This lid closes the dry hull of an underwater robot, and two turbines are driven through it by magnets. z counts from the pool floor, x forward from the middle; mm.

- The hull's rim, z 153, has walls 4 thick and measures 378 x 228 outside, waisted to 104 between x ±81. It carries a 3 mm cord and pilots for 4.2 screws at (±195.5, ±33), (±195.5, ±100), (±170, ±120.5), (±100, ±120.5), (±74.5, ±92), (±54, ±58.5), (0, ±58.5).
- Turbines at x ±96: dry magnets 40 across reach z 238.3; wet ones, with a 17 bore, start at 244.5. No hole between. Pull 40 N.
- Fixed 6 mm propeller pins seat at z 254.
- Motor plates at z 212, holes (±96 ±27, ±26).
- Heat pads need flat ceiling at z 224, 62 x 46, at (±135, ±68.5).
- Sensor holes at z 212: (±157, ±34), (0, 28), (0, −12).
- M10 relief valve at x 32.
- The bonnet, 384 x 245 inside, rests at z 161.5 and needs centring.
- With the robot's end faces off, the lid must lift out between its side panels: their opening is 391 x 252 with 20.5 corners, and beyond x ±195.5 they stand 219 apart.
- 1 bar outside; pool water. 1,500 a year.

Closed cups are the heart of this lid. Each roof is 2.5 thick in the 6.2 gap between the magnets, leaving 1.2 on the dry side and 2.5 on the wet. As a clamped disc of radius 24 it sees 0.75 x 0.1 x 24²/2.5² = 7 MPa from the water. The magnets' 40 N, which the pin brings down on its middle, add 3 x 40/(2π x 2.5²) = 3 MPa at the edge: 10 MPa in all, where PP-GF30 breaks at some 80. PP-GF30, injection moulded, is stiff, tight and no conductor.

A boss on each cup takes the pin in a blind bore 11 deep, so the roof stays unbroken. The cups' sides are 3 thick and the other walls 4, with ribs under the ceiling that leave the heat pads' areas flat.

The flange is 4.5 thick. Inside it a lip 3 deep, with 0.8 of play and a 20° slope, finds the hull's walls and props them against the pressure.

Outside, eight sloping ribs centre the bonnet as it comes down, and eight pads carry it. Posts for plates and sensors all end at z 212 and point along the mould's pull.

The part in FreeCAD (millimetres):

```python
"""Hull lid."""

import math
import FreeCAD as App
import Part
from FreeCAD import Vector

WHEELBASE = 270
AXLE_X = WHEELBASE / 2
WALL = 3
PANEL = 2.5
RIM_Z = 161.5
STEP = (195, 125.5, 20, RIM_Z, 1, 213, 1100, 4)
END_RIBS = (55, 184, 200, 13)
SIDE_RIBS = (AXLE_X, 190, 214, 19.5)
RIB_PLAY = 0.4
SWITCH_SCREW_Y = 20
SWITCH_Y = 8  # a reed switch, set off the middle so that a magnet in the bonnet stands over one of its blades
TURBINE_X = 96
CLIP_Y = 86
CHANNEL_W = 47
PILOT, CLEAR, BOSS = 3.4, 4.5, 8.6
HULL_X, HULL_Y, RECESS_X, WAIST_Y, HULL_WALL = 189, 114, 81, 52, 4
HULL_RIM = 153
FLANGE_W = 11.5
FLANGE_T = 4.5
SCREW_LINE = 6.5
LID_TOP, CUP_TOP, CUP_D, PIN_SEAT = 228, 242, 54, 254
LID_POSTS_Z, LIP_PLAY = LID_TOP - HULL_WALL - 12, 0.8
VALVE_X = 32
VALVE_THREAD = 10
LID_SCREWS = [(HULL_X + SCREW_LINE, 33), (HULL_X + SCREW_LINE, 100), (AXLE_X + 35, HULL_Y + SCREW_LINE), (AXLE_X - 35, HULL_Y + SCREW_LINE),
              (RECESS_X - SCREW_LINE, 92), (54, WAIST_Y + SCREW_LINE), (0, WAIST_Y + SCREW_LINE)]
HEAT_PAD = (62, 46, 2.5)
BEACON_X = 157
BEACON_SCREW_Y = 34
PLATE_SCREW = (27, 26)
BLOCK_AT = (39, 68.5)
PIN_D = 6
PIN_SHANK = 10
UP, DOWN = Vector(0, 0, 1), Vector(0, 0, -1)


def post(d, height, lean=0.6):
    """A drafted boss or core pin, d across at z = 0; a negative height hangs down."""
    tip = d / 2 - abs(height) * math.tan(math.radians(lean))
    return Part.makeCone(d / 2, tip, abs(height), Vector(0, 0, 0), UP if height > 0 else DOWN)


def block(length, width, height, lean=0.6):
    """A drafted rib, pad or pocket that stands on z = 0; a negative height hangs down."""
    draft = abs(height) * math.tan(math.radians(lean))
    ends = []
    for z, inset in ((0, 0), (height, draft)):
        x, y = length / 2 - inset, width / 2 - inset
        ends.append(Part.makePolygon([Vector(-x, -y, z), Vector(x, -y, z), Vector(x, y, z), Vector(-x, y, z), Vector(-x, -y, z)]))
    return Part.makeLoft(ends, True, True)


def lead_rib(straight, height, run, t):
    """A rib along +x that leads a piece home: its edge stands on x = 0, and slopes back above the straight part."""
    points = [(0, 0), (run + 2, 0), (run + 1.4, height), (run, height), (straight * math.tan(math.radians(STEP[4])), straight), (0, 0)]
    profile = Part.Face(Part.makePolygon([Vector(x, -t, z) for x, z in points]))
    return profile.extrude(Vector(0, 2 * t, 0)).common(block(4 * run, t, height))


def fours(x, y):
    return [(x, y), (-x, y), (-x, -y), (x, -y)]


def rib_places(x, y, turn):
    """Four mirrored places, each with its turn; the first looks along turn."""
    return [(sx * x, sy * y, (turn if sx > 0 else 180 - turn) * sy) for sx, sy in fours(1, 1)]


def copies(shape, z, spots):
    return [shape.translated(Vector(x, y, z)) for x, y in spots]


def rounded(z, corners):
    """A closed wire around square corners, each given as (x, y, radius)."""
    arcs = []
    for i, (x, y, r) in enumerate(corners):
        before, after = corners[i - 1], corners[(i + 1) % len(corners)]
        corner = Vector(x, y, z)
        back = (Vector(before[0], before[1], z) - corner).normalize()
        ahead = (Vector(after[0], after[1], z) - corner).normalize()
        arcs.append((corner + back * r, corner + (back + ahead) * (r * (1 - math.sqrt(0.5))), corner + ahead * r))
    edges = []
    for i, (start, middle, finish) in enumerate(arcs):
        edges.append(Part.LineSegment(arcs[i - 1][2], start).toShape())
        edges.append(Part.Arc(start, middle, finish).toShape())
    return Part.Wire(edges)


def waisted(z, half_x, half_y, recess_x, waist_y, outer_r, inner_r):
    """Two chambers and a waist between them."""
    return rounded(z, [(half_x, -half_y, outer_r), (half_x, half_y, outer_r),
                       (recess_x, half_y, outer_r), (recess_x, waist_y, inner_r),
                       (-recess_x, waist_y, inner_r), (-recess_x, half_y, outer_r),
                       (-half_x, half_y, outer_r), (-half_x, -half_y, outer_r),
                       (-recess_x, -half_y, outer_r), (-recess_x, -waist_y, inner_r),
                       (recess_x, -waist_y, inner_r), (recess_x, -half_y, outer_r)])


def hull_plan(z, grow, corner=10):
    return waisted(z, HULL_X + grow, HULL_Y + grow, RECESS_X - grow, WAIST_Y + grow, corner + grow, 16 - grow)


def hull_block(z, grow, height, lean, corner=10):
    """A drafted solid on the hull's plan; a negative height hangs down."""
    draft = abs(height) * math.tan(math.radians(lean))
    return Part.makeLoft([hull_plan(z, grow, corner), hull_plan(z + height, grow - draft, corner)], True, True)


def lid_form(inset):
    form = hull_block(HULL_RIM, -6 - inset, LID_TOP - HULL_RIM - inset, 4, 28)
    form = form.makeFillet(10 - inset, [e for e in form.Edges if e.CenterOfMass.z > LID_TOP - inset - 0.01])
    # closed cups over the dry rotors
    cup = post(CUP_D + 0.6 - 1.5 * inset, CUP_TOP - LID_TOP + 8 - inset * PANEL / HULL_WALL, 1)
    return form.multiFuse(copies(cup, LID_TOP - 8, [(TURBINE_X, 0), (-TURBINE_X, 0)])).removeSplitter()


def plate_screws():
    return [(side * TURBINE_X + x, y) for side in (1, -1) for x, y in fours(*PLATE_SCREW)]


def sensor_screws():
    return fours(BEACON_X, BEACON_SCREW_Y) + [(0, SWITCH_Y + y * SWITCH_SCREW_Y) for y in (1, -1)]


ceiling, top = LID_TOP - HULL_WALL, HULL_RIM + FLANGE_T
cups, beam = [(TURBINE_X, 0), (-TURBINE_X, 0)], BLOCK_AT[1] - HEAT_PAD[1] / 2 - 3.5

inside = copies(block(3, 2 * beam, -11), ceiling + 1, [(x, 0) for x in (-138, -50, -15, 15, 50, 138)])
inside += copies(block(2 * HULL_X, 3, -11), ceiling + 1, [(0, beam), (0, -beam)])
inside += copies(post(BOSS + 0.2, LID_POSTS_Z - ceiling - 1), ceiling + 1, plate_screws())
inside += copies(post(6.4, LID_POSTS_Z - ceiling - 1), ceiling + 1, sensor_screws())
inside = inside[0].multiFuse(inside[1:]).removeSplitter().common(lid_form(HULL_WALL / 2))

# with the end faces off, the lid lifts out between the side panels
passage = Part.Face(rounded(HULL_RIM, [(x, y, STEP[2]) for x, y in fours(STEP[0], STEP[1])])).extrude(Vector(0, 0, FLANGE_T))
passage_y = 2 * CLIP_Y + CHANNEL_W - 2
passage = passage.fuse(Part.makeBox(3 * HULL_X, passage_y, FLANGE_T, Vector(-1.5 * HULL_X, -passage_y / 2, HULL_RIM))).removeSplitter()
flange = Part.Face(hull_plan(HULL_RIM, FLANGE_W)).extrude(Vector(0, 0, FLANGE_T)).common(passage)

ribs = []
end, side = STEP[0] - WALL - RIB_PLAY, STEP[1] - WALL - RIB_PLAY
for places, (_, straight, crest, run) in ((rib_places(end, END_RIBS[0], 180), END_RIBS), (rib_places(SIDE_RIBS[0], side, -90), SIDE_RIBS)):
    rib = lead_rib(straight - top, crest - top, run, 3)
    for x, y, turn in places:
        ribs.append(rib.rotated(Vector(0, 0, 0), UP, turn).translated(Vector(x, y, top)))

lid = lid_form(0).multiFuse(flange.Solids + ribs).removeSplitter()
lid = lid.cut(lid_form(HULL_WALL))

# a lip that finds the hull's walls and props them
lip = hull_block(HULL_RIM, -HULL_WALL - LIP_PLAY, -3, 20)
lip = lip.cut(hull_block(HULL_RIM - 3, -HULL_WALL - LIP_PLAY - 2.8, 3, 3))
# pads that the bonnet stands on
pads = copies(block(8, 3, RIM_Z - top, lean=1), top, [spot for y in (-14, 3) for spot in fours(STEP[0], CLIP_Y + y)])
seats = copies(post(13.2, PIN_SEAT - CUP_TOP), CUP_TOP, cups)
lid = lid.multiFuse(inside.Solids + lip.Solids + pads + seats).removeSplitter()

sink = PIN_D / 2 + 0.4
holes = copies(Part.makeCylinder(PIN_D / 2, PIN_SHANK + 1, Vector(0, 0, 0), DOWN), PIN_SEAT, cups)
holes += copies(Part.makeCone(sink, 0, sink, Vector(0, 0, 0), DOWN), PIN_SEAT, cups)
lid_screws = {spot for x, y in LID_SCREWS for spot in fours(x, y)}
holes += copies(Part.makeCylinder(CLEAR / 2 + 0.45, FLANGE_T), HULL_RIM, lid_screws)
holes += copies(post(VALVE_THREAD + 0.3, -HULL_WALL), LID_TOP, [(VALVE_X, 0)])
holes += copies(post(PILOT, 11, 0.3), LID_POSTS_Z, plate_screws())
holes += copies(post(2.4, 10, 0.3), LID_POSTS_Z, sensor_screws())
lid = lid.cut(holes)

result = lid.removeSplitter()
Part.show(result)
```
